Underbody for a 1 kg bench centrifuge: it stands on it, is steadied by its weight, and keeps its spare ware there. Datum: bench plane on the spindle axis, y rearward.

- It fills an egg-shaped case, 139 mm wide inside at z = 17, y = -97.4 to 73.6. The case's rim is at z = 6, a rigid floor at z = 17. Round y = -48.5 the floor rises to z = 19.3, over a patch 78.2 × 34.5 that narrows to 29 at its top.
- Four 6.8 mm sleeves at (±45, 47) and (±43, -59) end at z = 9; each takes a screw with a 9 × 0.8 washer.
- The 36 mm motor reaches down to z = 7.5.
- Rear wall slots at x = -22.5 (22 wide) and 22.5 (19.4 wide) need closing up to z = 17.
- To stow: eight sleeves, 10.8 × 25 with a 13 mm rim; one trough-shaped rotor, 73 × 60, with a 3 mm floor, wings at 40° and a 17 mm socket.

Wet benches, ethanol wipes. 20,000 a year.

Grip, weight and springy holders all point to rubber, so one compression-moulded NBR slab, 12.5 mm thick, does everything.

Three feet stand firm on any bench. Twenty-four studs end 0.5 mm above it and catch the machine when it tips. Each screw seat lies 0.4 mm below the sleeve's end, so the washer squeezes the rubber before it meets the sleeve.

Each stored sleeve snaps through a 10 mm mouth into a 10.7 mm round seat between two cheeks. The rotor lies upside down in a pocket with 2 mm walls, its socket passing through a hole in the roof. A lip at each end reaches 1.2 mm over its floor. These undercuts are small enough to strip off the tool.

A conical well, 50 mm wide at the top, leaves 1.1 mm under the motor. Tongues at the rear fill the two slots.

The model, in build123d:

```python
"""Base. A thick slab: its weight steadies the centrifuge."""

from math import radians, tan
from build123d import *

UP = (Align.CENTER, Align.CENTER, Align.MIN)
DRAFT = tan(radians(1))
EGG = [(0.52, 0.062), (0.725, 0.14), (0.885, 0.245), (1, 0.48), (0.95, 0.66), (0.77, 0.825), (0.49, 0.94)]
BAND, BAND_STEP = (0.485, 0.053), 1.2  # the raised band up the front
WALL, RIM_Z, DECK_Z, BACK_Y = 2.2, 6, 54.5, 66
SKIRT_ROWS = ((RIM_Z, 72.5, -102, 101), (DECK_Z, 68.5, -91.5, 88))
PORCH_HALF, PORCH_Y = 41, 75.2  # the rear step that carries hinge, inlet and switch
PORTS = (INLET_X, INLET_W), (ROCKER_X, ROCKER_W) = (-22.5, 22), (22.5, 19.4)
CASE_SCREWS = [(s * x, y) for x, y in ((45, 47), (43, -59)) for s in (1, -1)]
WASHER_D = 9
SOCKET_R = 7.1
SOCKET_WALL = 1.3
TILT = 40
TUBE_D = 10.8
TUBE_RIM_D = 13
STRIP_L = 73
STRIP_T = 3
STRIP_FLOOR = 12.5
DOME_H = 10
DOME_Z = 4.5
STRIP_Z = DOME_Z - DOME_H
BASE_Z, BASE_TOP, FRAME_Z, WELL_Z, WELL_R = 4.5, 17, 1.5, 6.4, 25
SLEEVE_D, SCREW_SEAT_Z = 6.8, 9  # the floor's sleeves carry the screws' pull through the rubber
FEET = [(54, 37), (-54, 37), (0, -90)]
STUDS = [(s * x, y) for s in (1, -1) for x, y in ((6, 65.5), (18, 65.5), (30, 65.5), (58.5, 24), (60, -25.5), (58, -37), (54.5, -48),
                                                    (51.5, -57.5), (45.5, -67), (40.5, -74.5), (23.5, -86), (14, -90))]
FRAMES = [(0, 43, 64), (44, 1.5, 35), (-44, 1.5, 35)]  # x, y, length
FRAME_W, BAY_PITCH, BAY_W, BAY_Z = 34, 16, 14, 7.7
BAYS = [(s * x, y + d * BAY_PITCH / 2, s) for x, y in ((29, FRAMES[0][1]), (58.5, FRAMES[1][1])) for s in (1, -1) for d in (1, -1)]
STORE_Y, STORE_Z, STORE_WALL = -48.5, 8.7, 2
STORE_TOP = STORE_Z - STRIP_Z + STRIP_T


def egg(z, half, front, tail, step=BAND_STEP):
    """The case's plan at one height, with the band standing out of its front."""
    length, step = tail - front, step * half / 70
    side = [(u * half, front + v * length) for u, v in EGG]
    x, y = BAND[0] * half + step / 2, front + BAND[1] * length - step
    with BuildSketch(Plane.XY.offset(z)) as plan:
        with BuildLine():
            Spline(*side, (0, tail), *[(-u, v) for u, v in side[::-1]])
            Line(side[0], (x, y))
            ThreePointArc((x, y), (0, front), (-x, y))
            Line((-x, y), (-side[0][0], side[0][1]))
        make_face()
    return plan.sketch


def tapered(rows, inset, z0, z1, step=BAND_STEP):
    """The straight-sided body through two rows, from z0 to z1."""
    low, high = rows
    ends = [[a + (b - a) * (z - low[0]) / (high[0] - low[0]) for a, b in zip(low, high)] for z in (z0, z1)]
    with BuildPart() as body:
        loft([egg(z, half - inset, front + inset, tail - inset, step) for z, half, front, tail in ends], ruled=True)
    return body.part


def across(points, width, x=0):
    """A (y, z) outline drawn out along x."""
    with BuildPart() as prism:
        with BuildSketch(Plane.YZ.offset(x - width / 2)):
            Polygon(*points, align=None)
        extrude(amount=width, dir=(1, 0, 0))
    return prism.part


def turned(points):
    """An (r, z) outline revolved about z."""
    with BuildPart() as ring:
        with BuildSketch(Plane.XZ):
            Polygon(*points, align=None)
        revolve()
    return ring.part


def skirt_form(inset, z0, z1):
    """The egg, cut square at the back, with the porch behind it."""
    back = lambda y, z: y - inset + (DECK_Z - z) * DRAFT
    with BuildPart() as form:
        add(tapered(SKIRT_ROWS, inset, z0, z1))
        split(bisect_by=Plane((0, back(BACK_Y, z0), z0), z_dir=(0, -1, -DRAFT)))
        fillet([e for e in form.faces().sort_by(Axis.Y)[-1].edges() if abs(e.center().X) > 30], 6 - inset)
        for z in (z0, z1):
            with BuildSketch(Plane.XY.offset(z)):
                with Locations((0, back(PORCH_Y, z))):
                    RectangleRounded(2 * back(PORCH_HALF, z), 20, max(3 - inset, 0.6), align=(Align.CENTER, Align.MAX))
        loft(ruled=True)
    return form.part


def store_pocket(wall, z0):
    """The stowed strip rotor's room from z0 up, grown by a wall."""
    top = STORE_TOP + wall
    half = [(STRIP_FLOOR + 1.3 + wall / 3 + (top - z) / tan(radians(TILT)), z) for z in (z0, top)]
    return across([(STORE_Y + s * y, z) for s in (1, -1) for y, z in half[::s]], STRIP_L + 1 + 2 * wall)


lip = STORE_TOP - STRIP_T
with BuildPart() as base:
    add([skirt_form(WALL + 1.5, BASE_Z, RIM_Z), skirt_form(WALL + 0.2, RIM_Z, BASE_TOP)])
    for x, width in PORTS:  # tongues shut the cut-outs under inlet and switch
        add(across([(PORCH_Y - 4, RIM_Z), (PORCH_Y + 0.8, RIM_Z), (PORCH_Y + 0.6, BASE_TOP), (PORCH_Y - 4, BASE_TOP)], width, x))
    with Locations(*[(x, y, 0.5) for x, y in STUDS]):
        Cone(3.3, 3.6, BASE_Z, align=UP)
    with Locations(*FEET):
        add(turned([(0, 0), (4, 0), (4.1, 2), (5.3, 2), (5.4, 0), (7.4, 0), (7.8, BASE_Z + 1), (0, BASE_Z + 1)]))
    with Locations((0, 3.5, BASE_Z)):
        Box(51, 27, 0.6, mode=Mode.SUBTRACT)  # recess for the rating label
    with Locations((0, 0, WELL_Z)):
        Cone(WELL_R - 6, WELL_R, BASE_TOP - WELL_Z, align=UP, mode=Mode.SUBTRACT)  # room for the motor and its leads
    # adapter bays, each with two cheeks that pinch the sleeve
    for x, y, length in FRAMES:
        with BuildSketch(Plane((x, y, FRAME_Z))):
            RectangleRounded(length, FRAME_W, 2)
        extrude(amount=15)
        with Locations((x, y, 0)), GridLocations(0, BAY_PITCH, 1, 2):
            Box(length - 4.5, BAY_W, BAY_Z + TUBE_RIM_D / 2 + 0.3, align=UP, mode=Mode.SUBTRACT)
    with Locations(*[(x - s * 13.5, y, FRAME_Z) for x, y, s in BAYS]):
        Box(18, BAY_W, 14, align=UP)
        Box(18, TUBE_D - 0.8, BAY_Z - FRAME_Z, align=UP, mode=Mode.SUBTRACT)
        with Locations((0, 0, BAY_Z - FRAME_Z)):
            Cylinder(TUBE_D / 2 - 0.05, 18, rotation=(0, 90, 0), mode=Mode.SUBTRACT)
    # pocket for the strip rotor, with a lip at each end of its floor
    add(store_pocket(STORE_WALL, BASE_TOP - 1))
    add(store_pocket(0, BASE_Z), mode=Mode.SUBTRACT)
    with Locations((0, STORE_Y)):
        Hole(SOCKET_R + SOCKET_WALL + 1)  # takes its socket
    with BuildSketch(Plane.XZ.offset(-STORE_Y)):
        x = STRIP_L / 2
        Polygon((x + 0.3, BASE_Z), (x + 1, BASE_Z), (x + 1, lip), (x - 1.2, lip), (x - 1.2, lip - 1.5), align=None)
        mirror(about=Plane.YZ)
    extrude(amount=5, both=True)
    with Locations(*[Location((x, y, BASE_Z), (180, 0, 0)) for x, y in CASE_SCREWS]):
        CounterBoreHole(SLEEVE_D / 2, WASHER_D / 2 + 0.25, SCREW_SEAT_Z - BASE_Z - 0.4)  # the washer squeezes the rubber before it meets the sleeve

result = base.part
```
